Inside a microscope's focus knob, three of these gears (60,000 a year) turn on fixed 3 mm steel pins and reduce the fine motion by at least 76:1, from a 12-tooth input pinion to a 38-tooth output wheel, both on the knob's axis, with module 0.5 and profile shifts of +0.3 and -0.3. The two pins stand 12.5 mm from that axis and from each other; above the gear room's floor, the output wheel lies at 0.2 to 3.1 mm, a shaft end on the axis reaches 7.6 mm, the input pinion lies at 17.9 to 20.4 mm and the cover at 20.6 mm. The first and third gears share one pin, the second sits on a ledge at 7.4 mm on the other, and the last mesh carries up to 51 N at hand speed before a friction drive slips.

Four equal meshes of 12 into 38 teeth give (38/12)^4 = 100:1, so one stepped gear can serve in all three places. Metal injection moulding suits 60,000 a year: it saves cutting two sets of teeth on each, and the small teeth can run right up to the wheel, where a hob would have no room to run out. The gate sits on a web across the bore, which the drill removes before reaming to 3.03 mm.

The 12 teeth are shifted by +0.3 to avoid undercut, and the 38 by -0.3 to keep the 12.5 mm centres. This also leaves 1 mm of steel between root and bore. The pinion is 7.6 mm long, so the first wheel never sits below the shaft's end. With a 2.5 mm wheel, two gears stack to 20.2 mm under the cover at 20.6 mm.

With a form factor of 0.3, the last mesh sees 51/(2.9 x 0.5 x 0.3) = 117 MPa at the root, which alloy steel bears.

The model, in build123d:

```python
"""Reduction gear."""

from collections import namedtuple
from functools import cache
from itertools import pairwise
from math import acos, cos, degrees, pi, radians, sin, tan
from build123d import *

DRAFT = 1
UP, DOWN, FRONT, BACK, RIGHT, LEFT = (Vector(v) for v in ((0, 0, 1), (0, 0, -1), (1, 0, 0), (-1, 0, 0), (0, 1, 0), (0, -1, 0)))
Drilled = namedtuple("Drilled", "at along d depth tap tap_depth countersink reamed", defaults=(0, 0, 0, 0))  # reamed: what the drill leaves for the reamer
Gear = namedtuple("Gear", "teeth shift")


def polar(radius, angle):
    return radius * cos(radians(angle)), radius * sin(radians(angle))


MODULE, BACKLASH, PRESSURE_ANGLE = 0.5, 0.04, 20
SMALL = Gear(12, 0.3)
LARGE = Gear(38, -0.3)
SMALL_W = 7.6
LARGE_W = 2.5
FINE_D = 3
FINE_BORE = 3.03
GEAR_HOLES = [Drilled((0, 0, 0), UP, FINE_BORE, SMALL_W + LARGE_W + 1, reamed=0.13)]


def tip_d(gear):
    return MODULE * (gear.teeth + 2 + 2 * gear.shift)


def steps(start, *lengths):
    """A turned profile of (diameter, z) from cylinders, each given as (diameter, z at its end)."""
    return [point for (_, z0), (d, z1) in pairwise([(0, start), *lengths]) for point in ((d, z0), (d, z1))]


def turned(outside, bore):
    ends = [(0, outside[-1][1]), (0, bore[-1][1] if bore else outside[0][1])] if not bore or bore[-1][1] < outside[-1][1] else []
    with BuildPart() as body:
        with BuildSketch(Plane.XZ):
            Polygon(*[(d / 2, z) for d, z in [*outside, *ends, *bore[::-1]]], align=None)
        revolve(axis=Axis.Z)
    return body.part


def pegs(places, d, z, angle=DRAFT, plane=Plane.XY):
    """Bosses or core pins of diameter d at z[0], narrowing toward z[1]."""
    peg = turned(sorted([(d, z[0]), (d - 2 * abs(z[1] - z[0]) * tan(radians(angle)), z[1])], key=lambda p: p[1]), [])
    return [plane.location * Pos(*tuple(place)[:2]) * peg for place in places]


def drills(holes):
    """What drill, tap and countersink take out."""
    cutters = []
    for h in holes:
        profile = steps(-0.5, (h.tap, h.tap_depth), (h.d, h.depth)) if h.tap else steps(-0.5, (h.d, h.depth))
        if h.countersink:
            profile[:1] = [(h.countersink, 0), (h.d, (h.countersink - h.d) / 2)]
        cutters.append(Plane(h.at, z_dir=h.along).location * turned([*profile, (0.1, h.depth + 0.3 * h.d)], []))
    return cutters


@cache
def teeth(gear):
    """An involute outline with a tooth on +x."""
    pitch_r, angle = MODULE * gear.teeth / 2, radians(PRESSURE_ANGLE)
    base_r, tip_r = pitch_r * cos(angle), tip_d(gear) / 2
    root_r = tip_r - 2.25 * MODULE
    at_base = (MODULE * (pi / 2 + 2 * gear.shift * tan(angle)) - BACKLASH) / (2 * pitch_r) + tan(angle) - angle
    start_r = max(base_r, root_r + 0.1)

    def flank(tooth, side):
        rolls = [(r, acos(min(base_r / r, 1))) for r in (root_r, start_r, (start_r + tip_r) / 2, tip_r)]
        return [polar(r, tooth * 360 / gear.teeth + side * degrees(at_base - tan(a) + a)) for r, a in rolls]

    edges = []
    for k in range(gear.teeth):
        a, b = flank(k, -1), flank(k, 1)[::-1]
        edges += [Edge.make_line(*a[:2]), Edge.make_three_point_arc(*a[1:]), Edge.make_line(a[3], b[0]),
                  Edge.make_three_point_arc(*b[:3]), Edge.make_line(*b[2:]), Edge.make_line(b[3], flank(k + 1, -1)[0])]
    return Face(Wire(edges))


def gear_blank():
    """Gated on a web across the bore, which the drill takes out."""
    with BuildPart() as gear:
        with BuildSketch():
            add(teeth(SMALL), rotation=180 / SMALL.teeth)
        extrude(amount=SMALL_W)
        with BuildSketch(Plane.XY.offset(SMALL_W)):
            add(teeth(LARGE))
        extrude(amount=LARGE_W)
        add(pegs([(0, 0)], FINE_D - 0.3, (0, SMALL_W + 1), 0.6), mode=Mode.SUBTRACT)
    return gear.part


with BuildPart() as gear:
    add(gear_blank())
    add(drills(GEAR_HOLES), mode=Mode.SUBTRACT)

result = gear.part
```
